Design the rear closure of a panel meter's barrel. It keeps dust out and carries the meter's two electrical terminals.

Datum is the barrel's axis at its rear end. The barrel is 22.6 mm outside and 19.5 mm inside there. Beside it, two screw bosses end in the same plane, 17 mm to either side of the axis, with pilot holes for 2.2 mm tapping screws. The movement stops 4.3 mm inside the end.

The terminals are bought hollow pins that swage into 2 mm holes, with flanges of 3.2 mm. A fine lead is drawn through each and soldered at the outer tip with the cap in place. The current is only 50 µA.

The finished meter enters the panel from the front, cap first, through a slot 62 x 25 mm centred on the axis. We need 2,000 a year.

Soldering on the terminals rules out a plastic that softens early, so the cap is moulded in PBT-GF30 V0.

It is a 1.5 mm plate: a 23.4 mm disc over the barrel, with two ears over the bosses. The disc passes the 25 mm slot with 0.8 mm to spare each side, and the ears, 40 mm over their ends, are well inside its length. They are 6 mm wide, which leaves 1.8 mm beside each 2.4 mm screw hole.

A lip of 19 mm outside diameter, 1 mm high, enters the barrel with 0.25 mm round it. It guides the cap into the barrel and makes a longer path for dust, and stays 3.3 mm from the movement. The screws centre the cap, as they have only 0.1 mm round them in their holes.

The terminal holes are 12 mm apart, which keeps the flanges 8.8 mm clear of each other and leaves room for the iron. All features draw in one direction, so the mould needs no slides.

CAD program (OpenSCAD, mm):

```openscad
// Terminal cap. z = 0 is its outer face; the barrel's rear end, the datum,
// is at z = BASE_T, and +z points into the barrel.

$fn = 96;

M2_CLEAR = 2.4;
BASE_T = 1.5;
BARREL_R = 11.7;
EAR_X = 17;
BOSS_D = 5;
TERMINAL_X = 6;
TERMINAL_D = 2;
RING_D = 19;
RING_W = 1.2;
RING_H = 1;
eps = 0.01;

module base() {
    linear_extrude(BASE_T) {
        circle(BARREL_R);
        hull()
            for (x = [-EAR_X, EAR_X])
                translate([x, 0]) circle(d = BOSS_D + 1);
    }
}

// dust lip
module dust_lip() {
    translate([0, 0, BASE_T - eps])
        linear_extrude(RING_H + eps)
            difference() {
                circle(d = RING_D);
                circle(RING_D / 2 - RING_W);
            }
}

module hole_pair(x, d) {
    for (side = [-1, 1])
        translate([side * x, 0, -eps])
            cylinder(h = BASE_T + 2 * eps, d = d);
}

difference() {
    union() {
        base();
        dust_lip();
    }
    hole_pair(EAR_X, M2_CLEAR);
    hole_pair(TERMINAL_X, TERMINAL_D);
}
```
